The nut that loads a valve's stem packing must not work loose while the stem makes its quarter turns. It is a thin hexagon nut, 22 mm across flats and 6 mm high, on an M16 x 1.5 thread. From the nut's top face, our datum, the stem goes on upward as an 11 mm square, 14.1 mm over its rounded corners. We want a part that ties nut to square, goes on from above by hand after the nut is set, and comes off again without damage. There is 3.3 mm of height above the datum, inside a 32.5 mm hole. It may get wet outdoors. 10,000 a year.

With 3.3 mm of height there is no room for a second nut, but a sheet part fits. I stamp it from 0.5 mm stainless 304, which resists the wet and springs well.

An 18 mm plate lies on the nut. Its square hole is 11.2 mm across, 0.1 mm a side over the stem, with 1 mm corner radii that clear the stem's rounded corners. Two tabs, 8 mm wide, bend down 4 mm over opposite flats of the nut. They lean in, from 22.1 mm apart inside at the bend to 21.5 mm at their ends, so they spring open over the nut and grip; no screw is needed, and the part can be prised off.

The lean is there because a bought nut of this size may measure as little as 21.67 mm. Upright tabs 21.8 mm apart would grip a full 22 mm nut, but on the smallest they would be 0.13 mm loose, and the part could ride up. Leaning in, they spring open by 0.17 mm on the smallest nut and 0.5 mm on the largest. I take the sheet quarter-hard, so that they don't stay bent open.

The hole fits the square four ways and the nut has flats every 60 degrees, so a match comes every 30 degrees. The nut is never more than 15 degrees, or 0.06 mm of height, from a position that locks.

The model, in FreeCAD:

```python
"""Lock saddle. Keyed on the stem's square; its two tabs grip the stem nut's flats."""

import FreeCAD as App
import Part
from FreeCAD import Vector

SQUARE = 11
STEM_NUT_AF = 22
SADDLE_T = 0.5  # quarter-hard, so that the tabs don't stay bent open
SADDLE_W = 18
SADDLE_TAB_W = 8
SADDLE_TAB = 4
SADDLE_SPAN = STEM_NUT_AF - 0.5  # inside, at the tabs' ends: a bought nut may measure 21.67
SADDLE_BEND = STEM_NUT_AF + 0.1  # inside, at the bend
SADDLE_LEAN = (SADDLE_BEND - SADDLE_SPAN) / 2 / (SADDLE_TAB - SADDLE_T)


def between_tabs(out):
    """The space between the leaning tabs, grown by out at its sides and top."""
    end = SADDLE_SPAN / 2 + out
    top = end + (SADDLE_TAB + out) * SADDLE_LEAN
    x = -SADDLE_TAB_W / 2
    outline = Part.makePolygon([
        Vector(x, -end, -SADDLE_TAB),
        Vector(x, end, -SADDLE_TAB),
        Vector(x, top, out),
        Vector(x, -top, out),
        Vector(x, -end, -SADDLE_TAB),
    ])
    space = Part.Face(outline).extrude(Vector(SADDLE_TAB_W, 0, 0))
    bends = [
        e for e in space.Edges
        if e.BoundBox.XLength > 1 and e.BoundBox.ZMin > out - 0.01
    ]
    return space.makeFillet(SADDLE_T + out, bends)


def rounded_square(side, radius):
    """A square as thick as the saddle, centred on Z, with rounded corners."""
    square = Part.makeBox(side, side, SADDLE_T, Vector(-side / 2, -side / 2, 0))
    corners = [e for e in square.Edges if e.BoundBox.ZLength > SADDLE_T / 2]
    return square.makeFillet(radius, corners)


nut_space = between_tabs(0)
tabs = between_tabs(SADDLE_T).cut(nut_space)
plate = rounded_square(SADDLE_W, 3)
square_hole = rounded_square(SQUARE + 0.2, 1)

result = tabs.fuse(plate).cut(square_hole).removeSplitter()
Part.show(result)
```
